Please design the bracket that carries a toy robot's moving neck. Datum: seat plane z 0, centre x 0, neck axis y 0.

The chassis gives four seats at x ±23.8, y −5.45 and +8.75, each with a spigot 4 mm across and 0.8 high round a screw hole. The neck swings on a 2.5 mm steel pin at z 40.4; the neck's own bosses end at x ±18.7. A guide link turns on a 2 mm pin 6.8 mm below that. The neck's tail sweeps a radius of 31 mm at x ±8 to ±10.6.

Two leads, 0.9 mm each, rise at x 5.8, y 10.4 and need gripping below z 16, because they flex above it. When a child yanks the head, the neck pin takes about 340 N level, along y, half on each side. Indoor use, 100,000 a year.

Two cheeks on a common base hold both pins at both ends. ABS, injection moulded: the halves open up and down, and two slides form the cheeks' outsides and the pin holes.

The yank sets the cheeks' shape. The bending grows toward the foot, so each cheek widens from 9 mm at the top to 20.6 mm and thickens from 1.8 to 2.5 mm. The cheeks are closed, and 170 N gives about 38 MPa at most, some 25 mm below the pin. ABS yields near 45, so they hold about 400 N on the pin. Cheeks 0.6 mm thinner, with an opening 29 mm below the pin, would reach about 55 MPa there and yield at about 280 N.

Bosses reach out to x 22, which gives each pin about 3 mm of press seat a side. The feet are 2.8 mm thick and recessed over the spigots, which locate the stand; screws only hold it down. A post with a 1.9 mm groove takes both leads side by side up to z 16.

CAD program (CadQuery, mm):

```python
"""Neck stand, in the robot's own frame: the brief's datum lies at x = 0, y = 139.85, z = 38."""

import math
import cadquery as cq

RIB_DRAFT = 0.6
PLAY = 0.2  # clearance on the spigots' diameter
PIN_GRIP = 0.03  # interference on a pin; its knurl stands 0.17 over the diameter, which makes 0.2
LEAD_IN = 0.3  # chamfer of bores and pin ends
CLEAR_D = 2.6
PIN_D, PIVOT_D = 2.0, 2.5  # the guide link's pin; the neck's pin
PIN_SEAT, PIVOT_SEAT = PIN_D - PIN_GRIP, PIVOT_D - PIN_GRIP
ELBOW = (74.6, 108.8)
LOWER_L, LOWER_RISE = 72, 25
GUIDE_AT_ROOT = 6.8
LEADS_X = 5.8
STAND_Z, STAND_HALF, STAND_FRONT, STAND_REAR, STAND_FOOT_T = 38, 19, 131.2, 151.8, 2.8
STAND_SCREWS = [(x, y) for x in (-23.8, 23.8) for y in (134.4, 148.6)]
STAND_BOSS_X, GRIP_TOP = STAND_HALF + 3, 54
WIRE_D = 0.9


def tan(degrees):
    return math.tan(math.radians(degrees))


def polar(centre, radius, degrees):
    return centre[0] + radius * math.cos(math.radians(degrees)), centre[1] + radius * math.sin(math.radians(degrees))


ROOT = polar(ELBOW, LOWER_L, -LOWER_RISE)
GUIDE_ROOT = polar(ROOT, GUIDE_AT_ROOT, -90)


def stand_cheek():
    """Foot and top of a cheek's inner face, as (x, z)."""
    top = ROOT[1] + 4.5
    return (STAND_HALF - (top - STAND_Z) * tan(RIB_DRAFT), STAND_Z), (STAND_HALF, top)


(foot, _), (_, top) = stand_cheek()
knee = STAND_Z + STAND_FOOT_T
depth = STAND_REAR - STAND_FRONT

side = (
    cq.Workplane("YZ", origin=(10, 0, 0))
    .polyline([
        (STAND_FRONT, knee), (STAND_FRONT, STAND_Z), (STAND_REAR, STAND_Z), (STAND_REAR, knee),
        (ROOT[0] + 4.5, top), (ROOT[0] - 4.5, top),
    ])
    .close()
    .extrude(20)
    .edges("|X and >Z")
    .fillet(4)
)
cheek_foot = cq.Workplane("XY", origin=(foot + 1, STAND_FRONT, STAND_Z)).box(
    STAND_SCREWS[-1][0] + 3 - (foot + 1), depth, STAND_FOOT_T, centered=False
)
boss = (
    cq.Workplane("YZ", origin=(STAND_HALF + 0.5, 0, 0))
    .center(ROOT[0], (ROOT[1] + GUIDE_ROOT[1]) / 2)
    .slot2D(GUIDE_AT_ROOT + 6.4, 6.4, 90)
    .extrude(STAND_BOSS_X - STAND_HALF - 0.5)
)
cheek = (
    cq.Workplane("XZ", origin=(0, STAND_FRONT, 0))
    .polyline([*stand_cheek(), (STAND_HALF + 1.8, top), (foot + 2.5, STAND_Z)])
    .close()
    .extrude(-depth)
    .intersect(side)
    .union(cheek_foot)
    .union(boss)
)
for at, seat in ((ROOT, PIVOT_SEAT), (GUIDE_ROOT, PIN_SEAT)):
    cheek = cheek.cut(cq.Workplane("YZ", origin=(10, 0, 0)).moveTo(*at).circle(seat / 2).extrude(20))
cheek = (
    cheek.edges("%CIRCLE")
    .filter(lambda e: e.radius() < 2 and e.Center().x > STAND_BOSS_X - 0.01)
    .chamfer(LEAD_IN)
)

window = (
    cq.Workplane("XY", origin=(0, STAND_FRONT + 4.5, STAND_Z))
    .box(2 * STAND_HALF - 4, depth - 9, STAND_FOOT_T, centered=(True, False, False))
    .edges("|Z")
    .fillet(3)
)

# A grooved post grips the two leads below the part that flexes
post = (
    cq.Workplane("XY", origin=(LEADS_X, STAND_REAR - 2, STAND_Z + 1.5))
    .rect(4, 2.8)
    .extrude(GRIP_TOP - STAND_Z - 1.5, taper=RIB_DRAFT)
)
groove = (
    cq.Workplane("XY", origin=(LEADS_X, STAND_REAR - 1.1, GRIP_TOP))
    .rect(2 * (WIRE_D + 0.05), 2.2)
    .extrude(-(GRIP_TOP - STAND_Z - 4), taper=RIB_DRAFT)
)

screws = cq.Workplane("XY", origin=(0, 0, STAND_Z)).pushPoints(STAND_SCREWS)

stand = (
    cq.Workplane("XY", origin=(0, STAND_FRONT + 0.5, STAND_Z))
    .box(2 * STAND_HALF, depth - 1, 1.5, centered=(True, False, False))
    .cut(window)
    .union(cheek)
    .union(cheek.mirror("YZ"))
    .union(post.cut(groove))
    .cut(screws.circle((4 + PLAY) / 2).extrude(0.8))
    .cut(screws.circle(CLEAR_D / 2).extrude(STAND_FOOT_T))
)

result = stand
```
